Behind a robot's torso frame a carrier is needed for its electronics, fixed to four M3 threads 112.2 mm either side of the middle, at heights 0 and 134 mm. In front go two computers of about 0.5 kg, centred 54 mm to each side at height 91 (M3 at ±36 and ±24 mm); behind go two contactors 66 mm to each side at height 21 (M3 at ±20 mm across), a 36 mm wide inertial sensor between them (±12 mm) whose lead must reach the front, and over the computers' backs a 204 x 76 mm power board at height 93, on eight pressed-in M3 standoffs at ±30 and ±96 mm across and ±33 mm up. Twenty a year, indoors, in a walking machine.

Everything mounts on two parallel faces, so a flat sheet does it, and laser cutting lets the hole pattern change with the next computer. I take 3 mm 5052 aluminium, 236 x 150 mm, which leaves 6 mm or more outside the frame screws. Fixed at all four corners, it also braces the frame from behind.

The computers and the power board share the same area back to back. The computers' screws come from behind, so their heads lie under the board, and the standoffs hold it 7 mm off to clear them. The standoffs end level with the front face, because they sit behind the computers' cases, which have to lie flat.

Their eight holes are 4.2 mm and drilled for the press fit; the eighteen 3.4 mm screw holes are left as cut. A 12 mm hole with a grommet, between the sensor and one contactor, takes the sensor's lead to the front.

The part in build123d (millimetres):

```python
"""Tray. Closes the torso frame behind, and carries the electrics. Drawn flat: its y is the height above the floor, with the brief's
height 0 at y = 1243, and its z runs forward from the rear face."""

import math
from dataclasses import dataclass
from build123d import *

SHOULDER_X, SHOULDER_Y, SHOULDER_Z = 239, 12, 1432
CLEAR = {2: 2.4, 2.5: 2.9, 3: 3.4, 4: 4.5, 5: 5.5, 6: 6.6, 10: 11}  # ISO 273 medium
SEAL_SEAT = 4
NUT_FRONT = 2.5
HUB_NUT_T = 4
CODE_DISC, CODE_DISC_Z = (17, 29.5, 1.5), 0.7  # bore, outside, thickness; from the motor housing's wall
DISC_NUT_L = 3.7
SHIELD_T = 2
CASE_WALL = 2
ROTOR_BEARING = (15, 24, 5)  # 6802
BOARD_T = 1.6
BOARD_GAP = 3.5
CAP_ROOM = 5.2
CAP_T = 1.2
MOTOR_LEADS = {50: (1.6, 4.8, 3.7), 70: (3, 7.2, 5)}  # where the motor's three leads are soldered: hole, pitch, from the edge
TERMINALS = {50: (5.5, 19.5), 70: (7, 26.5)}
GEAR_EFFICIENCY = 0.7


@dataclass(frozen=True)
class Unit:
    """A size of joint unit. Its z runs from the output face into the case."""
    size: int  # of the strain wave set
    ratio: int
    spline: tuple  # circular spline: outside, width, bolt circle, screw, screw length
    cup: tuple  # flexspline: diameter, length, boss, boss bore
    boss: tuple  # the flexspline's eight screws: bolt circle, screw length, clamp ring thickness; how far its boss is let into the hub
    output: tuple  # the link's six screws and two dowels: bolt circle, screw, screw length, grip in the link
    bearing: tuple  # crossed roller: bore, outside, width
    seal: tuple  # bore, outside, width
    motor: tuple  # outside, stack, end winding, stator bore, rotor bore
    case: tuple  # screw, screw length, thickness of the link's ring, number of screws
    nose: int  # thread of the bearing nut
    board: int  # diameter of the driver board
    rating: tuple  # motor N m, motor rpm, gear set rated N m, joint peak N m
    grams: tuple  # circular spline, flexspline, wave generator, stator, rotor, bearing outer, bearing inner
    variant: str = ""  # in the names of the pieces that a longer motor changes

    z_bearing = NUT_FRONT + SEAL_SEAT + 0.5
    z_seal = property(lambda u: min(NUT_FRONT, u.z_bearing - u.seal[2] - 0.25))
    z_ring = property(lambda u: u.z_bearing + u.bearing[2])
    z_hub = property(lambda u: u.z_ring + HUB_NUT_T)
    z_cup = property(lambda u: u.z_hub - u.boss[3])
    z_spline = property(lambda u: u.z_cup + u.cup[1])
    z_shield = property(lambda u: u.z_spline + u.spline[1])
    z_split = property(lambda u: u.z_shield + SHIELD_T)
    z_flange = property(lambda u: u.z_shield + SHIELD_T + u.spline[3] + 3)
    z_stack = property(lambda u: u.z_shield + 8)
    z_stack_end = property(lambda u: u.z_stack + u.motor[1])
    z_wall = property(lambda u: u.z_stack_end + u.motor[2] + 1 + CASE_WALL)
    z_board = property(lambda u: u.z_wall + BOARD_GAP)
    z_disc_nut = property(lambda u: u.z_wall + CODE_DISC_Z + CODE_DISC[2] - DISC_NUT_L)
    z_rear_bearing = property(lambda u: u.z_disc_nut - ROTOR_BEARING[2])
    z_tube = property(lambda u: u.z_board + BOARD_T + 1.3)
    length = property(lambda u: u.z_board + BOARD_T + CAP_ROOM + CAP_T)
    rated = property(lambda u: min(math.floor(u.rating[0] * u.ratio * GEAR_EFFICIENCY), u.rating[2]))
    case_d = property(lambda u: u.motor[0] + 2 * CASE_WALL)
    case_pcd = property(lambda u: u.spline[0] + 2 * u.case[0])
    flange_d = property(lambda u: u.spline[0] + 4 * u.case[0])
    plate = property(lambda u: u.output[3] + u.output[1] + 0.5)  # how far a link's plate stands out from the output face
    hub_r = property(lambda u: u.seal[0] / 2 + 3.5)
    hub_thread = property(lambda u: u.bearing[0] - 1)
    dowels = property(lambda u: bolt_circle(u.output[0], 2, 90))
    output_holes = property(lambda u: bolt_circle(u.output[0], 2) + bolt_circle(u.output[0], 4, 45))
    boss_holes = property(lambda u: bolt_circle(u.boss[0], 8, 22.5))
    closing_holes = property(lambda u: bolt_circle(u.case_pcd, 2, 90))
    spline_holes = property(lambda u: bolt_circle(u.spline[2], 12))
    case_holes = property(lambda u: bolt_circle(u.case_pcd, u.case[3], 90 + 180 / u.case[3]))
    cover_holes = property(lambda u: both([polar(u.case_pcd / 2, -30)]))
    board_holes = property(lambda u: bolt_circle(u.board - 7, 2))
    plug = property(lambda u: TERMINALS[u.board][1])
    phase_leads = property(lambda u: (0, MOTOR_LEADS[u.board][2] - u.board / 2))
    motor_name = property(lambda u: f"{u.size}{u.variant}")


MEDIUM = Unit(20, 160, (70, 7.5, 62, 3, 16), (50.8, 21.3, 32, 16), (24, 16, 4, 2), (32, 5, 12, 4), (40, 65, 10), (45, 52, 4), (60, 10, 4.5, 43, 33),
              (3, 25, 8, 12), 72, 50, (0.5, 4800, 52, 120), (130, 38, 84, 138, 54, 93, 67))
SHOULDER_REACH = 67
TRAY_T = 3
TRAY_CABLE_WAY = (29, 1264)
CUT = Mode.SUBTRACT


def polar(radius, angle, centre=(0, 0)):
    return centre[0] + radius * math.cos(math.radians(angle)), centre[1] + radius * math.sin(math.radians(angle))


def bolt_circle(diameter, count, start=0, centre=(0, 0)):
    return [polar(diameter / 2, start + 360 * k / count, centre) for k in range(count)]


def both(half):
    """Points or corners, followed by their mirror images across u = 0."""
    return [*half, *[(-u, *rest) for u, *rest in reversed(half)]]


def rim(corners):
    """A closed wire through corners (x, y, z, radius)."""
    ends, edges = [], []
    for before, corner, after in zip([corners[-1], *corners[:-1]], corners, [*corners[1:], corners[0]]):
        at = Vector(corner[:3])
        back, on = (Vector(before[:3]) - at).normalized(), (Vector(after[:3]) - at).normalized()
        radius, half = corner[3], math.radians(back.get_angle(on)) / 2
        ends.append((at + back * radius / math.tan(half), at + on * radius / math.tan(half)))
        if radius:
            edges.append(Edge.make_three_point_arc(ends[-1][0], at + (back + on).normalized() * (radius / math.sin(half) - radius), ends[-1][1]))
    edges += [Edge.make_line(a[1], b[0]) for a, b in zip(ends, [*ends[1:], ends[0]]) if (a[1] - b[0]).length > 1e-5]
    return Wire(edges)


def outline(corners):
    """A sketch through corners (u, v) or (u, v, radius)."""
    return Face(rim([(u, v, 0, radius[0] if radius else 0) for u, v, *radius in corners]))


def block(u0, u1, v0, v1, radius=0):
    return outline([(u0, v0, radius), (u1, v0, radius), (u1, v1, radius), (u0, v1, radius)])


def disc(diameter, centre=(0, 0)):
    return Face(Wire.make_circle(diameter / 2, Plane((*centre, 0))))


def plane(axis, at):
    """The sketch plane across an axis: (u, v) is (y, z) across x, (x, z) across y and (x, y) across z."""
    return {"x": Plane.YZ.offset(at), "y": Plane.XZ.offset(-at), "z": Plane.XY.offset(at)}[axis] if isinstance(axis, str) else axis.offset(at)


def pad(axis, sketches, start, end, mode=Mode.ADD):
    """Extrudes sketches along an axis, or along a plane's normal, in the part that is being built."""
    way = plane(axis, end).origin - plane(axis, start).origin
    extrude([plane(axis, start) * s for s in (sketches if isinstance(sketches, list) else [sketches])], way.length, way.normalized(), mode=mode)


def holes(axis, points, diameter, start, end):
    pad(axis, [disc(diameter, p) for p in points], start, end, CUT)


X = Vector(1, 0, 0)
Z = Vector(0, 0, 1)
SHOULDER_PITCH = Plane((SHOULDER_X - SHOULDER_REACH, SHOULDER_Y, SHOULDER_Z), Z, -X)
TORSO_X = SHOULDER_PITCH.origin.X - MEDIUM.z_flange - MEDIUM.case[2]  # inner face of a side plate
TRAY_FIXINGS = [(s * (TORSO_X + 4), z) for s in (-1, 1) for z in (1243, 1377)]
POWER_BOARD_Z = 1336
POWER_BOARD_HOLES = [(x, y) for x in (-96, -30, 30, 96) for y in (-33, 33)]
CORNERS = lambda u, v: [(a * u, b * v) for a in (-1, 1) for b in (-1, 1)]
TRAY_UNITS = {"Motion computer": ((100, 86, 36), 3, CORNERS(36, 24), [54], 1334, -1), "Vision computer": ((100, 86, 44), 3, CORNERS(36, 24), [-54], 1334, -1),
              "Contactor": ((54, 40, 44), 3, [(-20, 0), (20, 0)], [66, -66], 1264, 1), "Inertial unit": ((36, 36, 16), 3, [(-12, 0), (12, 0)], [0], 1264, 1)}

with BuildPart() as part:
    pad("z", block(-TORSO_X - 10, TORSO_X + 10, 1235, 1385, 4), 0, TRAY_T)
    holes("z", TRAY_FIXINGS + [(x + u, z + v) for _, _, points, xs, z, _ in TRAY_UNITS.values() for x in xs for u, v in points], CLEAR[3], 0, TRAY_T)
    holes("z", [(x, POWER_BOARD_Z + y) for x, y in POWER_BOARD_HOLES], 4.2, 0, TRAY_T)
    holes("z", [TRAY_CABLE_WAY], 12, 0, TRAY_T)

result = part.part
```
